One half of each powered hinge in a crawling robot. Datum: the hinge axis, with x toward the other half, y along the axis and z up, in mm.

- Nylon servo horn, 21 across, seats at y = -24. A rim 7 across and 1.5 high centres it; two 2.2 screws sit at z = ±7.5.
- The idle side turns on a fixed bush, 7 across, from y = 23.2 to 27.2.
- End face at x = -37, 52 square, centred on y = 0, z = -7, with four M3 screws on a 30 square. Some of their nuts are passed in through this part.
- A battery carrier bolts on with M3 at x = -30, z = 12.5 and -19, both sides. Its inner faces stand at y = ±26.25.
- The servo and the other half swing from 90° down to 97° up inside and reach x = -33.
- Loads: 0.40 N m at stall; 17 N pull.
- Dry indoor use; 120 a year.

The part has to join a driven side, an idle side and an end face, so it is a U: two cheeks and an end plate. At 120 a year, laser-cut 2 mm aluminium 5052 with two bends needs no special tool.

The horn and the bush must share one axis, and bends never land exactly. So one 7.1 mm hole is drilled through both cheeks after bending. It fits the 7 mm rim on one side and the 7 mm bush on the other. The 3.2 mm holes for the battery carrier start only 1.4 mm from the bends, which would pull them oval, so they too are drilled after bending.

Stall torque puts 0.40 / 0.015 = 27 N on each horn screw. Their holes are 2.3 mm, close enough for the screws to take it in shear.

The cheeks are open triangles of bars. Near the axis these are 4 mm wide and lie 16 mm apart, so each carries 25 N on 8 mm², about 3 MPa of direct stress. A solid cheek would only add weight.

A cross-shaped window in the end plate lets the nuts through and leaves metal round the four M3 holes. The plate's inner face at x = -35 stays 2 mm clear of the swing.

CAD program (CadQuery, mm):

```python
"""Head frame: a fork whose near cheek takes the horn and whose far cheek turns on the pivot bush."""

import math
import cadquery as cq

SHEET = 2
BEND_R = 2                       # inside radius of all bends
BEND = SHEET + BEND_R            # a bend's reach from the outer face
SIDE = 52                        # end plates are square
HALF = SIDE / 2
MID = -7                         # middle of the end plates: the axis lies high
TOP, BOTTOM = MID + HALF, MID - HALF
HEAD_L = 37
CORNER_R = 1
M3_CLEAR = 3.4
M3_CLOSE = 3.2
COUPLING = 30                    # square of M3 holes: modules join in line or turned 90 degrees
WINDOW_ARM, WINDOW_SPAN = 20, 42  # cross-shaped window of the end plates
BLOCK_R = 3                      # the corner blocks that it leaves round the M3 holes
WEB = 2.1                        # flat between a window and a bend
DISC_R = 11.5                    # cheeks
NECK, NECK_X = 10, 18            # half height of the neck, and where the bars kink
BAR = 4
RISE_TOP, RISE_BOTTOM = 1.5, 5   # the cheeks' slopes run on through the bend
EAR_IN = 7                       # corner holes, from the end face: a nut seats clear of the bend
EAR_Z = (12.5, -19)
WINDOW_IN = 7                    # cheek window, from the end face
WINDOW_Z = (9.5, -17)
WINDOW_X = 11
HORN_PITCH = 15
HORN_CLEAR = 2.3                 # the horn screws take the torque in shear
AXIS_HOLE = 7.1                  # drilled through both cheeks of the head at once: for the horn's pilot and the pivot bush


def side(y):
    """Plane across the axis at y, facing the horn's side; a sketch's x and y are x and z."""
    return cq.Workplane("XZ", origin=(0, y, 0))


def end(x):
    """Plane across the body at x, facing +x, with its origin in the middle of the end plates."""
    return cq.Workplane("YZ", origin=(x, 0, MID))


def cheek(way):
    """Open triangle from the disc on the axis to the bend; the end face lies at x = -HEAD_L."""
    inner, neck = WINDOW_IN - HEAD_L, NECK - BAR
    disc_x = math.sqrt(DISC_R**2 - NECK**2)      # where the disc meets the neck
    window = (
        side(way * HALF)
        .polyline([(-WINDOW_X, neck), (-WINDOW_X, -neck), (-NECK_X - 1.5, -neck),
                   (inner, WINDOW_Z[1]), (inner, WINDOW_Z[0]), (-NECK_X - 1, neck)])
        .close()
        .extrude(way * SHEET)
        .edges("|Y").fillet(CORNER_R)
    )
    return (
        side(way * HALF)
        .moveTo(-disc_x, NECK)
        .threePointArc((DISC_R, 0), (-disc_x, -NECK))
        .lineTo(-NECK_X, -NECK)
        .lineTo(BEND - HEAD_L, BOTTOM + RISE_BOTTOM)
        .lineTo(BEND - HEAD_L, TOP - RISE_TOP)
        .lineTo(-NECK_X, NECK)
        .close()
        .extrude(way * SHEET)
        .edges("|Y and (not <X)").fillet(BAR)
        .cut(window)
    )


def cross_window(width):
    """The end plate's cross, with its level arm cut to the width."""
    reach = WINDOW_ARM / 2 + 0.5
    return (
        cq.Workplane()
        .box(SHEET, width, WINDOW_ARM)
        .edges("|X").fillet(CORNER_R)
        .union(cq.Workplane().box(SHEET, WINDOW_ARM, WINDOW_SPAN).edges("|X").fillet(CORNER_R))
        .edges("|X")
        .edges(cq.selectors.BoxSelector((-SHEET, -reach, -reach), (SHEET, reach, reach)))
        .fillet(BLOCK_R)
    )


def bend(x, y, way_x, way_y, rise_top, rise_bottom):
    """A quarter bend that rounds the outer corner x, y between an end plate (facing way_x) and a cheek (facing way_y).
    Its ends draw in by the rises on the way from the plate to the cheek."""
    cx, cy = x - way_x * BEND, y - way_y * BEND
    quarter = (
        cq.Workplane(origin=(cx, cy, BOTTOM))
        .center(way_x * BEND, way_y * BEND)
        .rect(2 * BEND, 2 * BEND)
        .extrude(SIDE)
    )
    corner = (
        cq.Workplane(origin=(cx, cy, BOTTOM))
        .circle(BEND)
        .circle(BEND_R)
        .extrude(SIDE)
        .intersect(quarter)
    )
    for z, rise in ((TOP, -rise_top), (BOTTOM, rise_bottom)):
        sections = []
        for degrees in range(-15, 106, 15):
            out = cq.Vector(way_x * math.cos(math.radians(degrees)), way_y * math.sin(math.radians(degrees)), 0)
            edge = cq.Vector(cx, cy, z + rise * degrees / 90)
            sections.append(
                cq.Workplane(cq.Plane(edge, out, out.cross(cq.Vector(0, 0, 1))))
                .moveTo(BEND - SHEET / 2, -math.copysign(BEND, rise))
                .rect(2 * SHEET, 2 * BEND)
                .val()
            )
        corner = corner.cut(cq.Workplane(obj=cq.Solid.makeLoft(sections)))
    return corner


HEAD_FLAT = SIDE - 2 * BEND                                   # the end plates' flats, in y

head = (
    end(-HEAD_L)
    .rect(HEAD_FLAT, SIDE)
    .rarray(COUPLING, COUPLING, 2, 2)
    .circle(M3_CLEAR / 2)
    .extrude(SHEET)
    .cut(cross_window(HEAD_FLAT - 2 * WEB).translate((-HEAD_L + SHEET / 2, 0, MID)))
)
for way in (-1, 1):
    head = head.union(bend(-HEAD_L, way * HALF, -1, way, RISE_TOP, RISE_BOTTOM)).union(cheek(way))

result = (
    head.copyWorkplane(side(-HALF))
    .pushPoints([(EAR_IN - HEAD_L, z) for z in EAR_Z])
    .hole(M3_CLOSE, SIDE)
    .pushPoints([(0, 0)])
    .hole(AXIS_HOLE, SIDE)
    .pushPoints([(0, -HORN_PITCH / 2), (0, HORN_PITCH / 2)])
    .hole(HORN_CLEAR, SHEET)
)
```
